- The swivel housing of a patient hanger: the hanger turns on an upright bolt that passes through this part.
- Datum: the bolt's axis and the underside of the cover on top.
- A bush for the 20 mm bolt goes in from below: 23 mm outside, 20 mm long in its seat, with a 30 mm flange 1.5 mm thick.
- The nut under that flange bears 23.5 mm below the datum.
- Two side plates are welded on. Their inner faces must stand 30.5 mm apart, and their tops lie 5 mm below the datum.
- The cover has four screw holes of 4.5 mm on a 42 × 16 mm pattern. Its M4 × 10 screws pass through a 2.5 mm wall.
- Hook levers turn beside it, from 43 mm either side of the axis.
- Worst load: 1,000 N acting 156 mm off the axis.
- Sixty a year.

The block spaces the plates, seats the bush and holds the cover, so one solid piece replaces several. It is milled from S235 bar, which welds to the plates without special care.

Two sizes follow from the neighbours. The width is 30.5 mm, and the height is 22 mm, which with the bush's flange reaches the nut. The length is free up to the levers: 60 mm gives each plate a long weld and leaves 13 mm at either end.

The off-centre load puts 156 N m on the bush. The chamfer at the seat's mouth leaves 19 mm of its 20 mm backed, so the edge pressure is 6 × 156,000 / (20 × 19²) = 130 MPa, and the seat must support all of those 19 mm. The 23 mm bore is reamed after welding for that reason, with a 1 mm chamfer below to lead the bush in. Four blind M4 threads, 9 mm deep, take the cover's screws.

The part in CadQuery (millimetres):

```python
"""Hanger block. The origin is on the bolt's axis at the block's underside, with z up; the brief's datum lies at z = 22."""

import math
import cadquery as cq

def tan(degrees):
    return math.tan(math.radians(degrees))


PITCH = {4: 0.7, 6: 1, 8: 1.25, 10: 1.5}  # ISO metric coarse
BLOCK = (60, 30.5, 22)
BLOCK_SCREWS = (42, 16)
BOLT_D = 20
SWIVEL_WALL = 1.5


def tapped(d, depth):
    """A blind thread, drilled two pitches deeper."""
    r = (d - PITCH[d]) / 2
    drilled = depth + 2 * PITCH[d]
    return (
        cq.Workplane("XZ")
        .polyline([
            (0, 0),
            (d / 2, 0),
            (d / 2, -depth),
            (r, -depth),
            (r, -drilled),
            (0, -drilled - r / tan(59)),
        ])
        .close()
        .revolve(360, (0, 0), (0, 1))
        .val()
    )


block = (
    cq.Workplane("XY")
    .box(*BLOCK, centered=(True, True, False))
    .faces("<Z")
    .workplane(origin=(0, 0, 0))
    .cskHole(BOLT_D + 2 * SWIVEL_WALL, BOLT_D + 2 * SWIVEL_WALL + 2, 90)
)

thread = tapped(4, 9)
threads = (
    cq.Workplane("XY", origin=(0, 0, BLOCK[2]))
    .rarray(*BLOCK_SCREWS, 2, 2)
    .eachpoint(lambda spot: thread.moved(spot), useLocalCoordinates=True)
)

result = block.cut(threads)
```
